The moving table of an electric slide carries the customer's tool and is itself the rail. Datum: front end, centre line, top face.

- Tool: M3 threads at x 6, 52 and 98, y ±8; 3 mm pins at x 6 and 52 on the centre line.
- Guide: a fixed block 20 wide, its top 5.3 below the datum. Two rows of 2 mm balls run on it, centres at y ±10.25, 7.4 below. Plastic scoops at the block's ends lift the balls out of the table.
- Between the outer faces of its end wipers the guide is 56.6 long. The table travels 52 over it and must always cover it.
- The fixed body lies 10.5 below the datum.
- Front plate: two M3 screws at y ±12.5, 3.7 below.
- At the rear stop, screws with 5.5 mm heads must pass down at x 15, 44 and 73, y 0.
- Static moments: 11 N m pitch and yaw, 12 N m roll.
- 3,000 a year.

Guide length plus travel is 108.6, so the table is 111 long and keeps 1.2 in hand at each end. It is a channel, 32 wide and 9.5 high, which clears the body by 1.

Roll puts 12,000 / 20.5 = 585 N on each ball row. That calls for hard raceways: 420 stainless, milled from drawn channel, hardened to 55 HRC and form-ground afterwards, since hardening moves the legs. Nickel plating follows, with the raceways masked, since nickel there would flake under the balls and tighten their fit. The pins' hole and slot are masked too, to keep their size.

Each raceway is a gothic arch of radius 1.06 that touches the ball at 45° on both sides, so the two together take load in every direction. A groove 1 mm wide in its root holds grease and gives the scoops' tips room.

The deck is 5 thick at two pads, 6 wide and 0.3 proud, so on top only the pads need grinding, and the M3 threads get full depth there. One pin has a hole and the other a slot, so that pin spacing can't bind. Three 7 mm holes pass the screw heads.

CAD program (FreeCAD, mm):

```python
"""Table."""

from math import radians, sqrt, tan
import FreeCAD as App
import Part
from FreeCAD import Vector

OVERRUN = 1
HEIGHT = 36
BODY_X = 10
MOUNT_X = 11.5
MOUNT_PITCH = 29
MOUNT_XS = [MOUNT_X + i * MOUNT_PITCH for i in range(3)]
PIN_D, PIN_DEPTH, PIN_SLOT_L, PIN_SLOT_W = 3.01, 3, 4, 3.02
PIN_CORE_D, PIN_CORE_DEPTH = 2.8, PIN_DEPTH + 0.5  # the hole's core runs on below the reamer
PLATE_T = 5.5
TABLE_L, TABLE_W, TABLE_H, DECK_T = 111, 32, 9.5, 5
TABLE_CHAMFER, TABLE_STEP, TABLE_PAD = 1, 0.3, (5.5, 11.5)
FLANK_GROOVE_Z, FLANK_GROOVE = -4.8, 0.6
CHANNEL_W, CHANNEL_R = 21, 0.5
WORK_X, WORK_PITCH, WORK_SPAN = 6, 46, 16  # six M3
WORK_HOLES = [(WORK_X + i * WORK_PITCH, s * WORK_SPAN / 2) for i in range(3) for s in (1, -1)]
ACCESS_D = 7  # over the mounting holes when the table is at its rear stop
ACCESS_XS = [BODY_X + x - PLATE_T - OVERRUN for x in MOUNT_XS]
PLATE_SCREWS = [(s * 12.5, -3.7) for s in (1, -1)]
TABLE_THREAD = 7
BALL_D = 2
RACE_Y = 10.25
RACE_Z = 28.6
ARCH_R = 0.53 * BALL_D
ARCH_SHIFT = (ARCH_R - BALL_D / 2) / sqrt(2)
GUTTER_W = 1
TABLE_GUTTER = 1.5
CAP_LOW = -2.9
TAP_DRILL = {1.6: 1.25, 2: 1.6, 2.5: 2.05, 3: 2.5, 4: 3.3, 5: 4.2}
DRILL_POINT = 140
DOWN = Vector(0, 0, -1)
FROM_FRONT = Vector(1, 0, 0)  # a hole or screw that enters a face which looks to the front


def drilled(mouth, direction, *steps, point=False):
    """A hole from its mouth through (diameter, depth) steps. point: it ends in the drill's cone."""
    parts, top = [], 0
    for d, depth in steps:
        parts.append(Part.makeCylinder(d / 2, depth - top, mouth + direction * top, direction))
        top = depth
    if point:
        parts.append(Part.makeCone(d / 2, 0, d / 2 / tan(radians(DRILL_POINT / 2)), mouth + direction * top, direction))
    return parts[0].multiFuse(parts[1:]) if len(parts) > 1 else parts[0]


def blind_thread(d, depth):
    """Steps of a blind tapped hole: the thread, then the tap drill two and a half pitches further."""
    return (d, depth), (TAP_DRILL[d], round(depth + 2.5 * (d - TAP_DRILL[d]), 1))


def mirrored(half):
    """A symmetric outline from its right half."""
    return half + [(-u, *rest) for u, *rest in reversed(half)]


def line(a, b):
    return Part.LineSegment(a, b).toShape()


def arc(a, b, c):
    return Part.Arc(a, b, c).toShape()


def channel_side(s):
    """One side of the channel from its low end up, with a gothic arch and its grease groove; s: 1 or -1 for +y or -y."""
    wall, roof = CHANNEL_W / 2, HEIGHT - DECK_T - RACE_Z
    gutter, root = GUTTER_W / 2, RACE_Y + TABLE_GUTTER
    arch_y = RACE_Y - ARCH_SHIFT
    arch_z = sqrt(ARCH_R**2 - (wall - arch_y)**2) - ARCH_SHIFT  # where the arch meets the wall
    gutter_y = arch_y + sqrt(ARCH_R**2 - (gutter + ARCH_SHIFT)**2)  # where it meets the grease groove
    mid_y, mid_z = arch_y + ARCH_R / sqrt(2), ARCH_R / sqrt(2) - ARCH_SHIFT
    bend = CHANNEL_R * (1 - 1 / sqrt(2))

    def at(y, z):
        return Vector(0, s * y, z)

    return [
        line(at(wall, CAP_LOW), at(wall, -arch_z)),
        arc(at(wall, -arch_z), at(mid_y, -mid_z), at(gutter_y, -gutter)),
        line(at(gutter_y, -gutter), at(root, -gutter)),
        line(at(root, -gutter), at(root, gutter)),
        line(at(root, gutter), at(gutter_y, gutter)),
        arc(at(gutter_y, gutter), at(mid_y, mid_z), at(wall, arch_z)),
        line(at(wall, arch_z), at(wall, roof - CHANNEL_R)),
        arc(at(wall, roof - CHANNEL_R), at(wall - bend, roof - bend), at(wall - CHANNEL_R, roof)),
    ]


def channel_outline():
    """The table's channel with its raceways; heights are from the ball rows."""
    wall, roof = CHANNEL_W / 2, HEIGHT - DECK_T - RACE_Z
    top = line(Vector(0, wall - CHANNEL_R, roof), Vector(0, CHANNEL_R - wall, roof))
    bottom = line(Vector(0, -wall, CAP_LOW), Vector(0, wall, CAP_LOW))
    return Part.Face(Part.Wire(channel_side(1) + [top] + channel_side(-1)[::-1] + [bottom]))


def slot(x, length, width, depth):
    """A slot along x, from z = 0 down."""
    r, e = width / 2, (length - width) / 2
    outline = Part.Wire([
        line(Vector(x - e, -r, 0), Vector(x + e, -r, 0)),
        arc(Vector(x + e, -r, 0), Vector(x + e + r, 0, 0), Vector(x + e, r, 0)),
        line(Vector(x + e, r, 0), Vector(x - e, r, 0)),
        arc(Vector(x - e, r, 0), Vector(x - e - r, 0, 0), Vector(x - e, -r, 0)),
    ])
    return Part.Face(outline).extrude(DOWN * depth)


half, (pad_in, pad_out), step, c = TABLE_W / 2, TABLE_PAD, TABLE_STEP, TABLE_CHAMFER
outside = [(pad_in - step, -step), (pad_in, 0), (pad_out, 0), (pad_out + step, -step), (half - c, -step), (half, -step - c),
           (half, FLANK_GROOVE_Z + FLANK_GROOVE), (half - FLANK_GROOVE, FLANK_GROOVE_Z), (half, FLANK_GROOVE_Z - FLANK_GROOVE),
           (half, c - TABLE_H), (half - c, -TABLE_H)]
corners = [Vector(0, y, z) for y, z in mirrored(outside)[::-1]]
table = Part.Face(Part.makePolygon(corners + corners[:1])).extrude(Vector(TABLE_L, 0, 0))

channel = channel_outline()
channel.translate(Vector(0, 0, RACE_Z - HEIGHT))
table = table.cut(channel.extrude(Vector(TABLE_L, 0, 0)))

holes = [drilled(Vector(x, y, 0), DOWN, (3, DECK_T + 1)) for x, y in WORK_HOLES]
holes += [drilled(Vector(x, 0, 0), DOWN, (ACCESS_D, DECK_T + 1)) for x in ACCESS_XS]
holes.append(drilled(Vector(WORK_X, 0, -step), DOWN, (PIN_D, PIN_DEPTH), (PIN_CORE_D, PIN_CORE_DEPTH)))
holes.append(slot(WORK_X + WORK_PITCH, PIN_SLOT_L, PIN_SLOT_W, PIN_DEPTH + step))
holes += [drilled(Vector(0, y, z), FROM_FRONT, *blind_thread(3, TABLE_THREAD), point=True) for y, z in PLATE_SCREWS]
for hole in holes:
    table = table.cut(hole)

result = table.removeSplitter()
Part.show(result)
```
